- Closes one lower bay in the end wall of a machine enclosure, beside the opening where blanks come in.
- Bay: 1127 wide between post lines, z measured from the floor.
- Posts have M5 threads 20 inside each line, at z 130, 985 and 1840.
- The panel above starts at z 2006. No panel joins at the sides: one post line borders the opening, the other the frame's corner post, which is flush with the rest.
- A post of the destacker, 80 wide, stands 4 in front of the post faces, 518 to 598 from the post line at the corner. The panel has to come out sideways behind it.
- Leave seams of at least 10, because the welded frame may be a few millimetres out.
- Keep at least 20 off the floor, which is uneven and gets swept.
- It is a guard, not a load-bearing wall. Two people must be able to lift it off.
- Oil mist; 24 a year.

A flat sheet is enough here, because the posts give it its shape and six screws hold it. I take 2 mm DC01, laser cut to 1115 x 1964. It weighs 34 kg, which two people can handle. The destacker's post stands only 2 in front of the sheet, so with the screws out they slide it about 605 outward past the corner before they lift it away.

I leave the edges unfolded. A fold would stiffen the sheet but costs brake time, and the posts already back both long edges.

The panel stops 6 short of each post line and 6 below the joint above, so the seam there is 12 wide. The lower edge stands 30 off the floor. The holes are 10 mm for M5 screws, which gives 2.5 mm all round, so they take up 5 mm of error between the two posts. Holes of 7 mm would take up only 2 mm, too little for a frame that may be a few millimetres out. Each screw needs a 15 mm washer under its head, which would otherwise slip through the hole.

Since the cut edges stay open to hands, they are broken by 0.3. That also helps the powder coat to hold there.

CAD program (OpenSCAD, mm):

```openscad
// End panel, drawn lying flat: x = 0 is the middle of the bay, y is the height over the floor (the brief's z), and z runs through the sheet.

$fn = 96;

UPRIGHT_Y = 2900;
LIGHT = 10;
SHEET = 2;
PANEL_HOLE = 10;  // for M5 with a 15 washer under the head, as the welded frame may be a few millimetres out
EDGE_BREAK = 0.3;  // on the cut edges of sheets and plates that are too large to tumble, and on sawn ends that a hand meets
FRAME = 80;
WALL_Y = UPRIGHT_Y - SHEET;
ROW_Z = 2000;
SEAM = 12;
EDGE = 20;
SKIRT = 30;
CROSS_L = 2 * (WALL_Y - FRAME);
END_W = CROSS_L / 5;
eps = 0.01;

function row(count, pitch, middle = 0) =
    [for (k = [0 : count - 1]) middle + (k - (count - 1) / 2) * pitch];

// A box between two x, two y and two z.
module block(x, y, z) {
    translate([x[0], y[0], z[0]])
        cube([x[1] - x[0], y[1] - y[0], z[1] - z[0]]);
}

// Holes through a piece of that thickness.
module drill(d, points, thickness) {
    for (p = points)
        translate([p[0], p[1], -eps])
            cylinder(d = d, h = thickness + 2 * eps);
}

// A flat piece on z = 0, between two x and two y.
// edge_break: a chamfer round the outline, on both faces.
module plate(x, y, thickness, edge_break) {
    inset = [edge_break, -edge_break];
    hull() {
        block(x, y, [0, thickness] + inset);
        block(x + inset, y + inset, [0, thickness]);
    }
}

LOWER_POST_Z = [LIGHT, ROW_Z - FRAME / 2];

function screw_levels(post_z) =
    row(3, (post_z[1] - post_z[0]) / 2 - 120, (post_z[0] + post_z[1]) / 2);

function panel_holes(width, post_z) =
    [for (x = row(2, width - 2 * EDGE), z = screw_levels(post_z)) [x, z]];

// A wall panel for a bay of that width, drawn at its height over the floor.
module panel(width, z, post_z) {
    half = (width - SEAM) / 2;
    difference() {
        plate([-half, half], z, SHEET, EDGE_BREAK);
        drill(PANEL_HOLE, panel_holes(width, post_z), SHEET);
    }
}

module lower_panel(width) {
    panel(width, [SKIRT, ROW_Z - SEAM / 2], LOWER_POST_Z);
}

lower_panel(END_W);
```
